This door closes the bay for three AA cells under a toy robot. Toy rules apply: it opens with a tool only, and its screw stays with it.

Datum: middle of the bay, on the outer face; depths go inward, y along the cells. The bay's mouth is 45.4 x 56.6 mm, with a ledge 1.5 deep that extends 1.15 mm past it at the sides and 1.95 at the ends. At the -y end, the floor's 1.8 mm skin has two slots, 11.6 wide, at x = ±14. At y = 33.8 sits an M2.5 threaded insert, from 7.5 to 11.5 deep; a pocket 8.1 wide and 4 deep lies over it. The ledge runs on round this pocket, and narrows from 18.1 mm wide at y = 30.25 to 6.1 at its end, y = 37.95.

Cells are up to 14.5 mm thick, 15 apart, with axes 9.2 deep. Two twin contacts, centred on x = ±7.5 at opposite ends, slide in from the door's side. Their near edges lie 3.2 deep, and the door must keep them in. It must stay shut in an 850 mm drop. We need 60,000 a year.

Two hooks, 11 mm wide, go through the slots and behind the floor's skin, so one screw at the far end is enough. The plate is 1.5 mm thick to lie flush, 47.4 x 60.2 mm, with a tapering lug that carries the screw.

For the captive screw I choose an M2.5 x 8 with a neck 1.8 mm thick. It is driven once through a 2.1 mm hole, which its thread can't slip back through, and then hangs by the neck. The head sits in a cup with a 1.4 mm floor, half a millimetre below the surface. That leaves 3 mm of thread in the insert.

Two ribs, 1 mm thick, stand between the cells and stiffen the plate. They rise to 5.2 mm, where round cells leave room, and drop to 3.0 at their ends, 0.2 short of the twin contacts' edges, so neither of these can slide out.

It is moulded in ABS. The parting steps up under the hooks, which saves a slide.

CAD program (build123d, mm):

```python
"""Battery door."""

import math
from build123d import *

DRAFT = 0.7
SIDE = Plane.YZ  # sketches seen from the robot's left; heights point to +x
CELL_L = 50.3
CELL_PITCH = 15
CONTACT_T = 0.4
CONTACT_H = 12
CONTACT_PIP = 0.5
SPRING_FITTED = 5
BAY_L = CELL_L + SPRING_FITTED + CONTACT_PIP + 2 * CONTACT_T
CELL_HEIGHT = 9.2
DOOR_T, DOOR_LAP, DOOR_TAB, DOOR_SCREW, DOOR_BOSS, DOOR_CUP = 1.5, (1, 1.8), 11, 33.8, 4, 7.6
DOOR_LUG, DOOR_WEB, DOOR_RIB = (18, 6), 1.4, 5.2  # the lug's width at root and tip, the floor of its cup, and the top of the ribs between the cells
CAPTIVE_HOLE = 2.1
BAY_TABS = (-14, 14)
REMOTE_WALL = 2


def tan(degrees):
    return math.tan(math.radians(degrees))


def grown(points, grow):
    """An anticlockwise outline of corners (x, y, radius), moved outward by grow."""
    out = []
    for a, b, c in zip(points[-1:] + points[:-1], points, points[1:] + points[:1]):
        u, v = (Vector(b[:2]) - Vector(a[:2])).normalized(), (Vector(c[:2]) - Vector(b[:2])).normalized()
        spot = Vector(b[:2]) + Vector(u.Y + v.Y, -u.X - v.X) * (grow / (1 + u.dot(v)))
        out.append((spot.X, spot.Y, max(b[2] + math.copysign(1, u.cross(v).Z) * grow, 0.3) if b[2:] and b[2] else 0))
    return out


def outline(points, grow=0):
    """The wire through such corners."""
    points, corners, edges = grown(points, grow), [], []
    for a, b, c in zip(points[-1:] + points[:-1], points, points[1:] + points[:1]):
        at = Vector(b[:2])
        u, v = (Vector(a[:2]) - at).normalized(), (Vector(c[:2]) - at).normalized()
        half = math.radians(u.get_angle(v)) / 2
        reach = b[2] / math.tan(half)
        corners.append((at + u * reach, at + (u + v).normalized() * (b[2] / math.sin(half) - b[2]), at + v * reach) if b[2] else (at,))
    for here, following in zip(corners, corners[1:] + corners[:1]):
        edges += [Edge.make_three_point_arc(*here)] if len(here) > 1 else []
        edges.append(Edge.make_line(here[-1], following[0]))
    return Wire(edges)


def rect(x0, y0, x1, y1, r=0):
    (x0, x1), (y0, y1) = sorted((x0, x1)), sorted((y0, y1))
    return [(x0, y0, r), (x1, y0, r), (x1, y1, r), (x0, y1, r)]


def flipped(points):
    return [(-p[0], *p[1:]) for p in reversed(points)]


def block(plane, points, root, tip, draft=DRAFT, grow=0):
    """A drafted prism between two heights above a plane, with the given outline at its tip."""
    if not draft:
        return Solid.extrude(plane.offset(root) * Face(outline(points, grow)), plane.z_dir * (tip - root))
    return Solid.make_loft([plane.offset(root) * outline(points, grow + abs(tip - root) * tan(draft)), plane.offset(tip) * outline(points, grow)], ruled=True)


def pillar(plane, at, d, root, tip, draft=DRAFT):
    """A boss, or the pin of a hole: d across at its tip, thicker toward its root."""
    base, length = Plane(plane.from_local_coords((*at, root)), plane.x_dir, plane.z_dir * (tip - root)), abs(tip - root)
    return Solid.make_cone(d / 2 + length * tan(draft), d / 2, length, base) if draft else Solid.make_cylinder(d / 2, length, base)


def cell_x(count):
    return [(k - (count - 1) / 2) * CELL_PITCH for k in range(count)]


def contact_spots(count):
    """Bridges and ends of a series of cells, each as (x, end of the bay); the first cell's plus is at +y."""
    xs = cell_x(count)
    return [((a + b) / 2, -(-1) ** k) for k, (a, b) in enumerate(zip(xs, xs[1:]))], [(xs[0], 1), (xs[-1], (-1) ** count)]


def door_outline(count):
    """The plate with the lug round its screw."""
    x, y = count * CELL_PITCH / 2 + 0.2 + DOOR_LAP[0], BAY_L / 2 + DOOR_LAP[1]
    half = [(x, -y, 1.5), (x, y, 1.5), (DOOR_LUG[0] / 2, y, 2.5), (DOOR_LUG[1] / 2, DOOR_SCREW + DOOR_CUP / 2 + 0.2, 2.5)]
    return half + flipped(half)


count = 3
tabs = BAY_TABS

edge, sill, wall, stop = BAY_L / 2 + DOOR_LAP[1], REMOTE_WALL + 0.2, BAY_L / 2 - 0.1, CELL_HEIGHT - CONTACT_H / 2 - 0.2
rib = [(wall, 1), (wall, stop), (wall - 2.5, stop), (wall - 7, DOOR_RIB)]  # stiffens the door; its low end shuts the bridge contact into its slots
with BuildPart() as cover:
    add(block(Plane.XY, door_outline(count), 0, DOOR_T, 0))
    add(pillar(Plane.XY, (0, DOOR_SCREW), DOOR_CUP, 0, DOOR_BOSS, 2))
    add([pillar(Plane.XY, (0, DOOR_SCREW), 5.4, -1, DOOR_BOSS - DOOR_WEB), pillar(Plane.XY, (0, DOOR_SCREW), CAPTIVE_HOLE, 0, 5, 0)], mode=Mode.SUBTRACT)
    for x, _ in contact_spots(count)[0]:
        add(block(SIDE, rib + flipped(rib), x - 1, x + 1, 0) & block(Plane.XY, rect(x - 0.5, -edge, x + 0.5, edge), 1, DOOR_RIB + 0.1))
    for x in tabs:
        hook = [(-edge, 1), (1.4 - edge, 1), (1.4 - edge, sill + 1.2), (-edge - 2.2, sill + 1.2), (-edge - 2.2, sill + 0.3), (-edge - 1.4, sill), (-edge, sill)]
        add(block(SIDE, hook, x - DOOR_TAB / 2, x + DOOR_TAB / 2, 0))

result = cover.part
```
